We need the loop that tightens a quadcopter's battery strap. The webbing is 20 mm wide and 1 mm thick. One end is sewn round one side of this part in an eye of 1.95 mm inner radius, in which it must turn freely. The other end passes through, folds back and is pulled tight by hand.

With its tapes, the folded free end is up to 4 mm thick as it is fed in. The battery pulls with up to 20 N, and a hard tug can reach the 75 N at which the strap's closure lets go. The part lies against the battery's soft wrap, so it must not cut it, or the webbing. It works outdoors in wet and cold. The yearly need is 10,000.

A closed rectangular loop does the job with no moving parts. At 10,000 a year a small mould pays, and PA6-GF30 suits thin, stiff bars.

The loop is 15 × 27 mm and 3 mm thick. Its opening is 21 × 9 mm, which leaves 1 mm of side play for the webbing and room to feed the folded end. The webbing folds back round the bar, so a 75 N tug loads it with up to 150 N, and 150 × 21 / 8 = 394 N mm. With its edges rounded, the 3 mm bar has a section modulus of about 3.7 mm³ and sees some 106 MPa. That is near the limit of this grade when damp, so the hard tug is to be tested.

All edges of the flat faces are rounded to 0.9 mm, to spare the webbing and the battery. The bar's corners then reach 1.75 mm from its centre and turn inside the 1.95 mm eye. The mould parts at mid-thickness, so both halves draw straight and no side cores are needed.

The model, in FreeCAD:

```python
"""Buckle. A closed loop with flat faces and round edges, parted at z = 0; the sewn-in bar lies on the y axis."""

import FreeCAD as App
import Part
from FreeCAD import Vector

BUCKLE_LONG, BUCKLE_WIDE, BUCKLE_CORNER, BAR, BAR_EDGE, BUCKLE_SLOT = 15, 27, 4.5, 3, 0.9, 21

span = BUCKLE_LONG - BAR


def rounded_block(length, width, corner):
    """Block of the bar's thickness with round upright edges, centred on the buckle."""
    block = Part.makeBox(length, width, BAR, Vector((span - length) / 2, -width / 2, -BAR / 2))
    upright = [e for e in block.Edges if abs(e.CenterOfMass.z) < 1e-4]
    return block.makeFillet(corner, upright)


buckle = rounded_block(BUCKLE_LONG, BUCKLE_WIDE, BUCKLE_CORNER)
buckle = buckle.cut(rounded_block(span - BAR, BUCKLE_SLOT, 0.4))
rims = [e for e in buckle.Edges if abs(abs(e.CenterOfMass.z) - BAR / 2) < 1e-4]
buckle = buckle.makeFillet(BAR_EDGE, rims)

result = buckle
Part.show(result)
```
